Design the shaft of a 28.7 N m (peak) servo motor. Positions are from the mounting face, forwards positive.

- Output: 35 mm diameter, tip at 79, hub shoulder at 3; key 10 x 8 x 60, flush with the tip; M12 thread 25 deep.
- Front bearing 45 x 85 x 19, from -12 to -31, fitted from the tip, with a 45 x 1.75 circlip in front.
- Rotor core with end rings: 50 bore, from -43.2 to -98.8, pressed on from the rear; the core has a 7.9 wide key tab reaching in to 22.3 radius.
- Rear bearing 35 x 72 x 17, from -101 to -118.
- Encoder: a 1:10 taper, 9.25 across at the shaft's end at -122 and 11 long, held by an M4 screw that reaches 18 in.
- Rear bracket: the shaft's end turns in its 22 bore, which starts at -120.5.

A belt pulls 1176 N at the tip, and thrust is 490 N either way. The encoder must run true to the bearings. 6,000 a year.

Everything steps down from one 54 mm collar between front bearing and core. Bearing and circlip come on from the tip, core and rear bearing from the other end. Both bearings and the core stop at shoulders.

Bending is mild: 1176 N x 76 mm / 4,209 mm³ = 21 MPa at the hub's shoulder, which has a 1.2 mm fillet. C45 bar is ample, turned in two chuckings and then ground.

All outer seats are ground between the same two 60 degree centres, so they share one axis. The front centre is the mouth of the M12 hole; the rear one is the mouth of the encoder's taper socket. The socket is 12 mm deep, so the 11 mm taper never bottoms.

The bearing seats are 0.01 mm over nominal and the core's seat 0.06 mm over, for press fits. The output keyway is 5 mm deep and open at the tip. The core's keyway, 8 mm wide and 3 mm deep, is open to the rear, so the core's tab runs in it as the core is pressed on.

CAD program (OpenSCAD, mm):

```openscad
// Shaft. Both keyways face +y.

$fn = 192;
eps = 0.01;

LEAD_IN = 0.5;  // chamfer at the ends of the seats and of the rear stub
SHEET_T = 0.5;
SHEETS = 100;
STACK_FRONT = -46;
STACK_L = SHEETS * SHEET_T;
SHAFT_D = 35;
SHAFT_TIP = 79;
COLLAR_D = 45;
COLLAR_Z = 3;
TIP_CHAMFER = 1;
COLLAR_FILLET = 1.2;
KEY_W = 10;
KEY_H = 8;
KEY_L = 60;
KEYWAY_DEPTH = 5;
KEYWAY_BAND = 0.036;  // N9, below the key's width
KEYWAY_W = KEY_W - KEYWAY_BAND / 2;
TIP_THREAD = 12;
TIP_THREAD_L = 25;
TIP_DRILL = 10.2;
TIP_DRILL_L = 31;
TIP_CENTRE = 13.5;
CENTRE_ANGLE = 60;
FRONT_BEARING = [45, 85, 19];  // 6209
FRONT_BEARING_Z = -12;
REAR_BEARING = [35, 72, 17];  // 6207
REAR_BEARING_Z = -101;
SEAT_FIT = 0.01;
CLIP_GROOVE_D = 42.5;
CLIP_GROOVE_W = 1.85;
ABUTMENT_D = 54;
CORE_SEAT_D = 50;
CORE_FIT = 0.06;
REAR_ABUTMENT_D = 43;
CORE_KEY_W = 8;
CORE_KEY_DEPTH = 3;
CORE_RELIEF = [0.6, 0.15];  // width, depth
STUB_D = 20;
STUB_Z = -122;
TAPER_D = 9.25;
TAPER_RATIO = 10;
SOCKET_DEPTH = 12;
REAR_CENTRE = 12;
DRAW_THREAD = 4;
DRAW_DRILL = 3.3;
DRAW_TAP = 8;
DRAW_DRILL_L = 10;
CORE_SHEETS = 102;
CORE_L = CORE_SHEETS * SHEET_T;
CORE_FRONT = STACK_FRONT + (CORE_L - STACK_L) / 2;
CORE_REAR = CORE_FRONT - CORE_L;
RING_T = 2.28;
CORE_SEAT_FRONT = CORE_FRONT + RING_T;
CORE_SEAT_REAR = CORE_REAR - RING_T - 1;

// A tapped hole down from z = 0, with the drill's point.
module blind_hole(d, drill, tapped, drilled) {
    rotate_extrude()
        polygon([
            [0, eps], [d / 2, eps], [d / 2, -tapped], [drill / 2, -tapped],
            [drill / 2, -drilled], [0, -drilled - 0.3 * drill]
        ]);
}

// [diameter, z] from the tip to the rear end.
function shaft_profile() =
    let (
        c = LEAD_IN,
        front = COLLAR_D + SEAT_FIT,
        rear = REAR_BEARING[0] + SEAT_FIT,
        core = CORE_SEAT_D + CORE_FIT,
        relief = CORE_SEAT_D - 2 * CORE_RELIEF[1],
        shoulder = FRONT_BEARING_Z - FRONT_BEARING[2],
        end = REAR_BEARING_Z - REAR_BEARING[2]
    )
    [
        [SHAFT_D - 2 * TIP_CHAMFER, SHAFT_TIP],
        [SHAFT_D, SHAFT_TIP - TIP_CHAMFER],
        // fillet against the collar
        for (a = [180 : 7.5 : 270])
            [SHAFT_D + 2 * COLLAR_FILLET * (1 + cos(a)), COLLAR_Z + COLLAR_FILLET * (1 + sin(a))],
        [front - 2 * c, COLLAR_Z],
        [front, COLLAR_Z - c],
        // clip groove
        [front, FRONT_BEARING_Z + CLIP_GROOVE_W],
        [CLIP_GROOVE_D, FRONT_BEARING_Z + CLIP_GROOVE_W],
        [CLIP_GROOVE_D, FRONT_BEARING_Z],
        [front, FRONT_BEARING_Z],
        [front, shoulder],
        [ABUTMENT_D, shoulder],
        [ABUTMENT_D, CORE_SEAT_FRONT],
        // relief at the front of the core's seat
        [relief, CORE_SEAT_FRONT],
        [relief, CORE_SEAT_FRONT - CORE_RELIEF[0]],
        [core, CORE_SEAT_FRONT - CORE_RELIEF[0]],
        [core, CORE_SEAT_REAR + c],
        [core - 2 * c, CORE_SEAT_REAR],
        [REAR_ABUTMENT_D, CORE_SEAT_REAR],
        [REAR_ABUTMENT_D, REAR_BEARING_Z],
        [rear, REAR_BEARING_Z],
        [rear, end + c],
        [rear - 2 * c, end],
        [STUB_D, end],
        [STUB_D, STUB_Z + c],
        [STUB_D - 2 * c, STUB_Z]
    ];

CORE_KEY_END = CORE_FRONT;

// The radius of the encoder's taper, so far inside the shaft's end.
function taper_r(depth) = (TAPER_D - depth / TAPER_RATIO) / 2;

CENTRE_SLOPE = tan(CENTRE_ANGLE / 2);
CENTRE_DEPTH = (REAR_CENTRE - TAPER_D) / (2 * CENTRE_SLOPE - 1 / TAPER_RATIO);
TAPER_SOCKET = [
    [REAR_CENTRE / 2, STUB_Z],
    [taper_r(CENTRE_DEPTH), STUB_Z + CENTRE_DEPTH],
    [taper_r(SOCKET_DEPTH), STUB_Z + SOCKET_DEPTH]
];
TIP_CONE = [
    [TIP_DRILL / 2, SHAFT_TIP - (TIP_CENTRE - TIP_DRILL) / 2 / CENTRE_SLOPE],
    [TIP_CENTRE / 2, SHAFT_TIP]
];

// A round-ended slot along z, cut outwards from y = bottom.
module keyway(bottom, z, length, width) {
    translate([0, bottom + KEY_H, z])
        rotate([90, 0, 0])
            linear_extrude(KEY_H)
                hull()
                    for (end = [-length, length])
                        translate([0, end])
                            circle(d = width);
}

difference() {
    rotate_extrude()
        polygon(concat(
            [[0, TIP_CONE[0][1]]],
            TIP_CONE,
            [for (p = shaft_profile()) [p[0] / 2, p[1]]],
            TAPER_SOCKET,
            [[0, STUB_Z + SOCKET_DEPTH]]
        ));

    translate([0, 0, SHAFT_TIP])
        blind_hole(TIP_THREAD, TIP_DRILL, TIP_THREAD_L, TIP_DRILL_L);
    translate([0, 0, STUB_Z + SOCKET_DEPTH])
        rotate([180, 0, 0])
            blind_hole(DRAW_THREAD, DRAW_DRILL, DRAW_TAP, DRAW_DRILL_L);

    keyway(SHAFT_D / 2 - KEYWAY_DEPTH, SHAFT_TIP, KEY_L, KEYWAY_W);
    keyway(CORE_SEAT_D / 2 - CORE_KEY_DEPTH, CORE_SEAT_REAR, CORE_KEY_END - CORE_SEAT_REAR, CORE_KEY_W);
}
```
